- Job: centres a compression spring on a small air piston, and passes its force to a ring magnet that must stay in place.
- Datum: the magnet's front face, a ring of 11 mm outside and 7 mm inside diameter.
- A 6.8 mm hub passes through the magnet and stands 6.5 mm ahead of it. At full stroke its end meets a fixed plug, so nothing else may reach that far.
- The spring is 11.4 mm outside with 1 mm wire, and its end should lie within 1 mm of the magnet. It presses with 18 to 29 N.
- All of it travels in a 12 mm bore, in greased air at up to 60 °C.
- Needed: 10,000 a year.

The magnet is brittle, so the spring should press on something softer that spreads the load. An acetal ring does it, moulded in a plain two-part tool.

The flange is 11.4 mm across, 0.3 mm clear of the bore all round, and 0.8 mm thick. Under 29 N it presses the magnet with about 0.6 MPa. A pilot of 9.1 mm stands inside the spring's 9.4 mm and centres it. It tapers by 2° a side, which lets it leave the mould and leads the spring on.

The whole ring is 3 mm long, well short of the hub's 6.5 mm, so the hub meets the plug first. The bore is 7 mm, with a chamfer at the magnet end that helps it onto the hub. The gate's mark lies on the pilot's free end, away from the cylinder wall and the magnet.

CAD program (CadQuery, mm):

```python
"""Spring seat."""

from math import radians, tan
import cadquery as cq

LEAD_IN = 0.3
SEAT_D, SEAT_T, SEAT_L, SEAT_BORE, PILOT_D = 11.4, 0.8, 3, 7, 9.1  # the spring holds seat and magnet on the hub


def turned(points):
    """A solid of revolution about z, from (diameter, z) corners."""
    return (
        cq.Workplane("XZ")
        .polyline([(d / 2, z) for d, z in points])
        .close()
        .revolve(360, (0, 0), (0, 1))
    )


lean = 2 * (SEAT_L - SEAT_T) * tan(radians(2))
result = turned([(SEAT_BORE + 2 * LEAD_IN, 0), (SEAT_D, 0), (SEAT_D, SEAT_T), (PILOT_D, SEAT_T), (PILOT_D - lean, SEAT_L), (SEAT_BORE, SEAT_L), (SEAT_BORE, LEAD_IN)])
```
